- Job: holds the deck of a small indoor delivery robot at a fixed height above the plates that carry its casters. Four posts share the work.
- Below: a flat steel plate, 4.76 mm thick, with a 6.6 mm hole on the post's axis. Its top face is the datum, z = 0.
- Above: a flat aluminium beam whose underside lies at z = 86.37. Beam and deck together are 18.9 mm thick, with a 6.6 mm hole on the same axis.
- Access: from under the plate and from above the deck only.
- Load: up to 500 N down, bumps included, and a light pull when someone pushes the robot's top.
- Room: a shelf's cut-out leaves 17 mm across, centred on the axis.
- Dry, indoors.
- 12,000 a year.

With access only from the two ends, the post is a plain round rod with an M6 thread in each end face. It is turned from 15.875 mm aluminium bar, a stock size that fits the 17 mm of room and needs no work on its outside.

Strength doesn't set the diameter: 500 N on the ring left round the thread is 500 / 170 = 3 MPa. What counts is a broad seat and 4.9 mm of metal around the M6.

The threads are 15 mm deep in 18 mm pilot holes. A 16 mm screw from below and a 30 mm one from above each reach about 11 mm in, so neither bottoms. The length, 86.37 mm between faces, is the size to hold, because four posts together set whether the deck lies level. A 0.5 mm chamfer at each end keeps burrs off the seats. Both ends are alike, so the post can't be fitted wrongly.

The model, in CadQuery:

```python
"""Deck post."""

import cadquery as cq

PLATE = 4.76
TAP_DRILL = {3: 2.5, 4: 3.3, 5: 4.2, 6: 5}
DECK_Z = 202
CASTER_H = 95
BRIDGE_TOP = CASTER_H + PLATE
POST_D = 15.875
BEAM_H = 15.875
BEAM_Z = DECK_Z - BEAM_H
TAP_DEPTH, PILOT_DEPTH, LEAD_IN = 15, 18, 0.5

d = POST_D
length = BEAM_Z - BRIDGE_TOP
thread = 6

rod = cq.Workplane("XY").circle(d / 2).extrude(length).edges("%CIRCLE").chamfer(LEAD_IN)

for end in ("<Z", ">Z"):
    rod = (
        rod.faces(end)
        .workplane(origin=(0, 0, 0))
        .cboreHole(TAP_DRILL[thread], thread, TAP_DEPTH, depth=PILOT_DEPTH)
    )

result = rod
```
